- Job: one of two supports that hold a sampling robot's main beam above its base, one at each end. 100 a year.
- Datum: deck surface z = 0; beam's front face y = 0.
- Beam end: 40 deep and 80 high, underside at z = 312. It has M5 threads at y = 9 and 33, z = 319 and 385.
- Deck: 1.9 mm sheet with 5.5 mm holes at y = 18.5, 98.5 and 178.5, 4.8 mm outward of the beam's end, reached from below.
- Room: 18 mm between the beam's end and the case side, screw heads included. Nothing may stand in front of y = 0 or behind y = 230.
- Load: up to 150 N downward, 120 N front to back at the beam, and 60 N along the beam at z = 395 when the robot is blocked.
- Indoors, with some solvent vapour.

The hard load is the 60 N along the beam, because it bends the support across its thin side. I cut it from 9.53 mm 6061-T6 plate by laser and drill it in a jig.

The foot is 190 mm long to span all three deck holes. The plate tapers to 41 mm at the beam. A triangular window leaves a 30 mm front leg and a sloping leg about 33 mm wide. Just above the window's lower edge 67 mm of width remains: 60 N x 350 mm / 1,010 mm³ = 21 MPa, far below yield.

The foot's edge takes three M5 threads, 12 mm deep, with 2.3 mm of metal on each side. The 35 mm band under the window leaves room for their drill points. Four 5.5 mm holes take the screws into the beam. With heads, the joint needs about 15 of the 18 mm.

CAD program (build123d, mm):

```python
"""Upright. In this program the deck surface is z = 120 and the beam's front face is y = 421.52; x runs through the plate's thickness."""

import math
from build123d import *

SHEET = 1.52
PLATE_L = 9.53
UNF10, UNF14 = 4.83, 6.35  # 10-32 high-pressure port, 1/4-28 low-pressure port
PITCH = {3: 0.5, 4: 0.7, 5: 0.8, 6: 1, 8: 1.25, 10: 1.5, UNF10: 0.794, UNF14: 0.907}
CONE_D = (3.2, 2)
CLEAR = {3: 3.4, 4: 4.5, 5: 5.5, 6: 6.6, 8: 9}
LEAD_IN = 0.4


def grid(first, second):
    return [(a, b) for a in first for b in second]


DECK = 120
WALL_Y = 420
WALL_IN = WALL_Y + SHEET
BEAM_Y = (WALL_IN, WALL_IN + 40)
BEAM_Z = (432, 512)
BEAM_PORTS = grid((BEAM_Y[0] + 9, BEAM_Y[1] - 7), (BEAM_Z[0] + 7, BEAM_Z[1] - 7))
UPRIGHT_SCREWS = (440, 520, 600)
ADD, CUT = Mode.ADD, Mode.SUBTRACT
WAY = {"x": Vector(1, 0, 0), "y": Vector(0, 1, 0), "z": Vector(0, 0, 1)}
MIDDLE = [(0, 0)]


def spot(axis, level, at=(0, 0)):
    """The point at that level of an axis; at: its two other coordinates, in the order x, y, z."""
    return Vector(*{"x": (level, *at), "y": (at[0], level, at[1]), "z": (*at, level)}[axis])


def across(axis, level):
    return {"x": Plane.YZ, "y": Plane.XZ, "z": Plane.XY}[axis].offset(-level if axis == "y" else level)


def prism(axis, span, corners, mode=ADD):
    """Extrudes an outline of corners (a, b) or (a, b, radius)."""
    with BuildSketch(across(axis, span[0])) as outline:
        Polygon(*[c[:2] for c in corners], align=None)
        for c in corners:
            if len(c) > 2 and c[2]:
                fillet(outline.vertices().sort_by_distance((*c[:2], 0))[0], c[2])
    extrude(outline.sketch, span[1] - span[0], WAY[axis], mode=mode)


def hole(axis, d, span, spots=MIDDLE, kind="through", pitch=None, frame=Location()):
    """Holes from the first level to the second. kind: through, point (blind, as drilled), flat (counterbore), sink (countersunk for a screw of size d),
    tap (blind), tap flat (a port with a flat floor), tap through, fit (a blind H7 seat), fit through, cone (a steel ferrule's seat),
    ream (a blind sealing bore), flare (a pointed seat or lead-in) or fine (a passage drilled on from a floor)."""
    depth, p = abs(span[1] - span[0]), pitch or PITCH.get(d, 0)
    core = round(d - p, 1)
    side = {"through": lambda: [(d, 0), (d, depth), (0, depth)],
            "flat": lambda: [(d, 0), (d, depth), (0, depth)],
            "ream": lambda: [(d, 0), (d, depth), (0, depth)],
            "point": lambda: [(d, 0), (d, depth), (0, depth + 0.18 * d)],
            "fine": lambda: [(d, 0), (d, depth), (0, depth + 0.18 * d)],
            "cone": lambda: [(d, 0), (CONE_D[1], depth), (0, depth)],
            "flare": lambda: [(d, 0), (0, depth)],
            "sink": lambda: [(2.24 * d + 0.1, 0), (CLEAR[d], (2.24 * d + 0.1 - CLEAR[d]) / 2), (CLEAR[d], depth), (0, depth)],
            "tap": lambda: [(d, 0), (d, depth), (core, depth), (core, depth + 3 * p), (0, depth + 3 * p + 0.18 * core)],
            "tap flat": lambda: [(d, 0), (d, depth), (core, depth), (core, depth + 2 * p), (0, depth + 2 * p)],
            "tap through": lambda: [(d, 0), (d, depth), (0, depth)],
            "fit": lambda: [(d + 2 * LEAD_IN, 0), (d, LEAD_IN), (d, depth), (0, depth)],
            "fit through": lambda: [(d + 2 * LEAD_IN, 0), (d, LEAD_IN), (d, depth), (0, depth)]}[kind]()
    cutter = Solid.revolve(Face(Wire.make_polygon([(0, 0, 0), *[(dia / 2, 0, z) for dia, z in side]])), 360, Axis.Z)
    way = WAY[axis] * math.copysign(1, span[1] - span[0])
    add([frame * Plane(spot(axis, span[0], s), z_dir=way).location * cutter for s in spots], mode=CUT)


y = (WALL_IN + 3, UPRIGHT_SCREWS[-1] + 15)
with BuildPart() as upright:
    prism("x", (0, PLATE_L), [(y[0], DECK), (y[1], DECK), (y[1], DECK + 30, 10), (BEAM_Y[1] + 4, BEAM_Z[0] - 10, 30), (BEAM_Y[1] + 4, BEAM_Z[1], 3), (y[0], BEAM_Z[1], 3)])
    prism("x", (0, PLATE_L), [(y[0] + 30, DECK + 35, 10), (y[1] - 40, DECK + 35, 10), (y[0] + 30, BEAM_Z[0] - 60, 10)], CUT)
    hole("x", CLEAR[5], (0, PLATE_L), BEAM_PORTS)
    hole("z", 5, (DECK, DECK + 12), grid([PLATE_L / 2], UPRIGHT_SCREWS), "tap")

result = upright.part
```
